- Holds an attitude and compass unit at the bow end of an equipment rack, level and square to the hull.
- The unit is 30 mm long, 36 mm wide and 12 mm high, and weighs 20 g. Two M3 threads in its base stand 28 mm apart, across the hull, midway along its length.
- The rack ends in a flat ring face with two 3.4 mm holes, 60 mm apart on a level line. Screws come from behind the ring.
- Two 8 mm rods run forward from the ring, 88 mm apart. Their undersides are 13 mm above the hole line. The unit may stand up between them.
- About 50 mm is free ahead of the ring.
- The compass must not be disturbed by what carries it.
- Dry inside the hull. Three are needed each year.

A steel bracket would upset the compass, so this is 1.5 mm aluminium 5052, cut by laser with one fold. The two clinch nuts and all four screws are stainless steel 316, because plain steel ones so near the compass would upset it too.

The level part is 80 mm wide and reaches 42 mm forward of the ring, within the 50 mm free. Its top is 12 mm above the hole line, 1 mm below the rods, and the 36 mm wide unit stands between them with room on both sides.

The flange drops 19 mm against the ring. It holds two clinch nuts in 4.2 mm holes, 60 mm apart and 12 mm below the top, so the screws enter from behind and need no spanner in the bow.

Two 3.4 mm holes, 28 mm apart and 22 mm ahead of the ring, pass the unit's screws from underneath. The unit then starts 7 mm clear of the ring. With 20 g to carry, a single fold is stiff enough.

The model, in FreeCAD:

```python
"""Sensor shelf. x runs aft to the ring's face at x = 0; z runs up from the shelf's top, which is 12 mm above the hole line."""

import math

import FreeCAD as App
import Part
from FreeCAD import Vector

BAR_SCREW_PITCH = 60
SHEET_T, SHEET_BEND = 1.5, 1.5
FLANGE_W = 80
FLANGE_H = 19
NUT_DOWN = 12
SHEET_CORNER = 3
CLINCH_D = 4.2
SHELF_LEN = 42
AHRS_AT = 22
AHRS_PITCH = 28
CLEARANCE = {2.5: 2.9, 3: 3.4, 4: 4.5, 5: 5.5, 6: 6.6}
AFT = Vector(1, 0, 0)
UP = Vector(0, 0, 1)


def sink(d, deep, point, way):
    """A hole's cylinder, sunk from the point into a face that points the given way."""
    return Part.makeCylinder(d / 2, deep, point, -way)


def flange(root, reach, width, height):
    """A flange on a sheet whose outer face is z = 0: it runs on from x = root, and folds down with its outer face at x = reach."""
    outer = SHEET_BEND + SHEET_T

    def at(x, z):
        return Vector(x, -width / 2, z)

    def mid_bend(radius):
        return at(reach - outer + radius * math.sqrt(0.5), -outer + radius * math.sqrt(0.5))

    inner_start, inner_end = at(reach - outer, -SHEET_T), at(reach - SHEET_T, -outer)
    outer_start, outer_end = at(reach, -outer), at(reach - outer, 0)
    section = Part.Wire([
        *Part.makePolygon([outer_end, at(root, 0), at(root, -SHEET_T), inner_start]).Edges,
        Part.Arc(inner_start, mid_bend(SHEET_BEND), inner_end).toShape(),
        *Part.makePolygon([inner_end, at(reach - SHEET_T, -height), at(reach, -height), outer_start]).Edges,
        Part.Arc(outer_start, mid_bend(outer), outer_end).toShape(),
    ])
    bent = Part.Face(section).extrude(Vector(0, width, 0))
    corners = [
        e for e in bent.Edges
        if e.BoundBox.ZMax < -height + 0.01 and e.BoundBox.YLength < 0.01
    ]
    return bent.makeFillet(SHEET_CORNER, corners)


shelf = flange(-SHELF_LEN, 0, FLANGE_W, FLANGE_H)
corners = [
    e for e in shelf.Edges
    if e.BoundBox.XMax < -SHELF_LEN + 0.01 and e.BoundBox.YLength < 0.01
]
shelf = shelf.makeFillet(SHEET_CORNER, corners)

holes = []
for side in (-1, 1):
    holes.append(sink(CLEARANCE[3], SHEET_T, Vector(-AHRS_AT, side * AHRS_PITCH / 2, 0), UP))
    holes.append(sink(CLINCH_D, SHEET_T, Vector(0, side * BAR_SCREW_PITCH / 2, -NUT_DOWN), AFT))
shelf = shelf.cut(holes)

result = shelf
Part.show(result)
```
